This is the front shell of an FPV aircraft: it holds the camera, carries the antenna mast and is first to hit the ground. 3,000 a year, in sun.

Measure forward from the seam with the fuselage, and up from the base line. At the seam the fuselage is 86 mm wide at height 90, with its top at 130 and bottom at 55; run out of that shape smoothly. Three M2 screws, put in from the front, reach a plywood frame at 32 mm each side, height 101, and at the centre, height 67.

The camera is 19 mm wide, centred 38 mm forward at height 91, with M2 side screws 6.5 mm above and below its centre. Its lens ends 53 mm forward and must not touch the ground first. A 7 mm mast leans 19° aft from a point 5.5 mm forward at height 131. A hot transmitter, 30 mm wide and 32 high, stands 14 to 26 mm forward at height 105, and must not touch you.

ASA stands sunlight, and at 3,000 a year a mould pays for a shell with this much detail. The wall is 1.5 mm, formed in six facets that run out of the fuselage's section.

- **Camera:** two cheeks, 1.7 mm thick and 19.3 mm apart, hold it by its side screws. Wells of 4.4 mm in the flanks let the screwdriver in. Level with the lens's centre, the face lies about 2.5 mm ahead of it, so the shell touches first in a head-on knock.
- **Fixing:** each screw stands on a 2.5 mm floor at the bottom of a well that opens forward. These wells, the cheeks and the ribs run fore and aft, so the mould forms them by opening straight.
- **Heat:** the deck is open for 31 × 25 mm above the transmitter, and two slits in the brow let air in. A finger would fit through a plain opening of that size and touch the hot transmitter, whose top lies only about 5 mm below the deck. So six bars 1.6 mm wide run fore and aft across it, and leave about two thirds of it open to the air, in seven slots of about 3 mm.
- **Mast:** a pad behind the deck opening thickens the shell round a drilled 7.3 mm hole.

The gills in the flanks are blind steps, since slits would leave feather edges.

CAD program (build123d, mm):

```python
"""Camera nose. x runs to the left, y aft and z up from the base line. The seam lies at y = 82, so a point 10 mm forward of it has y = 72."""

import math
from functools import cache
from build123d import *

SIDES = (1, -1)  # left, right
DRAFT = 1
BODY = [(82, 43, 90, 130, 55, 18), (130, 52, 87, 150, 45, 23), (190, 56, 85, 162, 38, 26), (250, 58, 83, 168, 34, 28), (300, 58, 82, 168, 32, 28), (400, 58, 80, 165, 31, 28),
        (500, 56, 79, 155, 31, 27), (600, 51, 77, 139, 33, 24), (700, 42, 75, 122, 37, 20), (800, 32, 73, 110, 42, 16), (900, 22, 73, 98, 48, 11), (984, 7, 75, 85, 65, 3)]
NOSE_SEAM = BODY[0][0]
CROWN = 2.5  # fullness of the arch above the chine
NOSE = [(54, 20, 124, 35, 93, 15, 65, 1.5), (24, 19, 116, 22, 97, 12, 80, 0)]
NOSE_FACE = [(40, 122), (25, 97), (31, 72)]
NOSE_WALL, NOSE_FLANGE, NOSE_HOLE, NOSE_WELL = 1.5, 2.5, 2.4, 4.4
DECK_WINDOW = (31, 44, 69)  # width, front, rear
DECK_BARS, DECK_BAR_W = 6, 1.6  # they keep fingers off the hot transmitter
NOSE_SCREWS = [(32, 101), (-32, 101), (0, 67)]
CAMERA_AT, CAMERA, CAMERA_SCREW = (0, 44, 91), 19, 6.5  # 19 mm micro camera with M2 side screws
CAMERA_CHEEK, CAMERA_HOLE = 1.7, 2.3
GILL_AT, GILL_LENGTH, GILL_SLOPE = (29.2, 59.5, 109.5), 10, 64  # a blind step, since a slit would leave feather edges
MAST_AT = (0, 76.5, 131)
MAST_LEAN = 19
MAST_D = 7
MAST_SOCKET = 8
MAST_HOLE = 7.3


def tan(degrees):
    return math.tan(math.radians(degrees))


def bar(start, end, d):
    way = Vector(end) - Vector(start)
    return Solid.make_cylinder(d / 2, way.length, Plane(start, z_dir=way))


def curve(points, tangents=None):
    return Edge.make_spline([Vector(p) for p in points], tangents and [Vector(t) for t in tangents], parameters=list(range(len(points))), scale=False)


def body_edges(y, half, chine, crest, keel, sole, inset=0):
    """The arch above the chine and the chamfered tub below it."""
    half, crest, keel, sole = half - inset * 1.1, crest - inset, keel + inset, sole - inset * 0.4
    quarter = [(half * math.cos(a) ** (2 / CROWN), chine + (crest - chine) * math.sin(a) ** (2 / CROWN)) for a in map(math.radians, (0, 14, 32, 52, 73))]
    depth = chine - keel
    side = [(half - (half - sole) * across, chine - depth * down) for across, down in ((0, 0), (0.28, 0.36), (0.6, 0.7), (1, 0.93))]
    arch = [(x, y, z) for x, z in quarter] + [(0, y, crest)] + [(-x, y, z) for x, z in quarter[::-1]]
    tub = [(-x, y, z) for x, z in side] + [(0, y, keel)] + [(x, y, z) for x, z in side[::-1]]
    return [curve(arch), curve(tub)]


MAST = Location(MAST_AT, (-MAST_LEAN, 0, 0))


def nose_body(inset):
    """Six facets that run out of the fuselage's section, closed by a sloping brow and chin."""
    arch, tub = body_edges(*BODY[0], inset)
    sections = [Wire([arch.trim(0, 0.35), arch.trim(0.35, 0.65), arch.trim(0.65, 1), tub.trim(0, 0.37), tub.trim(0.37, 0.63), tub.trim(0.63, 1)])]
    for y, deck, top, half, chine, sole, keel, bulge in NOSE:
        side = [Vector(half - inset * 1.3, y, chine), Vector(deck - inset * 0.7, y, top - inset), Vector(sole - inset * 0.6, y, keel + inset * 1.1)]
        corners = [side[0], side[1], *(Vector(-p.X, y, p.Z) for p in (side[1], side[0], side[2])), side[2]]
        middle = Vector(0, y, chine)
        sections.append(Wire([curve([a, (m := (a + b) / 2) + (m - middle).normalized() * bulge * (k != 1), b]) for k, (a, b) in enumerate(zip(corners, corners[1:] + corners[:1]))]))
    brow, lip, chin = [(y + inset * 1.15, z) for y, z in NOSE_FACE]
    with BuildPart() as body:
        add(Solid.make_loft(sections))
        with BuildSketch(Plane.YZ):
            Polygon(brow, (0, brow[1] + 10), (0, chin[1] - 10), chin, lip, align=None)
        extrude(amount=50, both=True, mode=Mode.SUBTRACT)
    return body.part


def gills(grow):
    """The step in each flank, or the wall behind it."""
    x, y, z = GILL_AT
    with BuildPart() as steps:
        with BuildSketch(Plane.XZ.offset(-y - grow)):
            with Locations(Location((x, z), -GILL_SLOPE) * Location((0, -grow))):
                Rectangle(GILL_LENGTH + 2 * grow, 4, align=(Align.CENTER, Align.MIN))
        extrude(amount=12, taper=-DRAFT)
        mirror(about=Plane.YZ)
    return steps.part


@cache
def nose_room():
    """The inside, round the gills, the screw bosses and the two cheeks that carry the camera. All of them run straight forward into the shell."""
    lean, rear = tan(DRAFT * 0.7), CAMERA_AT[1] + 7
    with BuildPart() as ribs:
        for x, z in NOSE_SCREWS:
            out = Plane((x, NOSE_SEAM + 1, z), (x, 0, (z - CAMERA_AT[2]) * (x == 0)), (0, -1, 0))
            add(Solid.make_cone(NOSE_WELL / 2 + 1.3, NOSE_WELL / 2 + 1.3 + 40 * lean, 40, out))
            with BuildSketch(out):
                Rectangle(14, 1.2, align=(Align.MIN, Align.CENTER))
            extrude(amount=30, taper=-DRAFT * 0.7)
        with BuildSketch(Plane.XY.offset(60)):
            inner, ahead, behind = CAMERA / 2 + 0.15, 24 * lean, (rear - CAMERA_AT[1]) * lean
            Polygon((inner + behind, rear), (inner - ahead, CAMERA_AT[1] - 24), (inner + CAMERA_CHEEK + ahead, CAMERA_AT[1] - 24), (inner + CAMERA_CHEEK - behind, rear), align=None)
            mirror(about=Plane.YZ)
        extrude(amount=52)
        add(gills(NOSE_WALL))
    return nose_body(NOSE_WALL) - ribs.part


def deck_window():
    """The slots between the bars, which run fore and aft."""
    width, front, rear = DECK_WINDOW
    pitch = (width + DECK_BAR_W) / (DECK_BARS + 1)
    with BuildPart() as window:
        with BuildSketch(Plane.XY.offset(116)):
            with Locations((0, (front + rear) / 2)):
                with GridLocations(pitch, 0, DECK_BARS + 1, 1):
                    RectangleRounded(pitch - DECK_BAR_W, rear - front, 1)
        extrude(amount=20)
    return window.part


@cache
def nose_blank():
    _, cy, cz = CAMERA_AT
    with BuildPart() as nose:
        add(nose_body(0))
        with BuildSketch(Plane.XZ.offset(-NOSE_SEAM)):  # pad for the mast
            with Locations((0, MAST_AT[2] - 3)):
                RectangleRounded(MAST_D + 7, 7, 2)
        extrude(amount=NOSE_SEAM - DECK_WINDOW[2] - 1, taper=DRAFT)
        add([nose_room(), deck_window()], mode=Mode.SUBTRACT)
        with BuildSketch(Plane.XZ.offset(-cy)):
            with Locations((0, cz - 0.5)):
                RectangleRounded(CAMERA - 1.5, CAMERA + 1, 1)
            with Locations((0, 111)):  # cooling slits in the brow
                with GridLocations(0, 4, 1, 2):
                    SlotOverall(16, 1.6)
        extrude(amount=30, mode=Mode.SUBTRACT)
        add(gills(0), mode=Mode.SUBTRACT)
        for x, z in NOSE_SCREWS:
            add(Solid.make_cone(NOSE_WELL / 2, NOSE_WELL / 2 + 60 * tan(DRAFT * 0.7), 60, Plane((x, NOSE_SEAM - NOSE_FLANGE, z), z_dir=(0, -1, 0))), mode=Mode.SUBTRACT)
            add(bar((x, NOSE_SEAM - NOSE_FLANGE, z), (x, NOSE_SEAM + 1, z), NOSE_HOLE), mode=Mode.SUBTRACT)
    return nose.part


_, cy, cz = CAMERA_AT
with BuildPart() as nose:
    add(nose_blank())
    for rise in SIDES:
        z = cz + rise * CAMERA_SCREW
        add(bar((-40, cy, z), (40, cy, z), CAMERA_HOLE), mode=Mode.SUBTRACT)
        for side in SIDES:
            add(bar((side * CAMERA * 0.8, cy, z), (side * 45, cy, z), NOSE_WELL), mode=Mode.SUBTRACT)
    add(bar((0, 0, -MAST_SOCKET), (0, 0, 10), MAST_HOLE).moved(MAST), mode=Mode.SUBTRACT)

result = nose.part
```
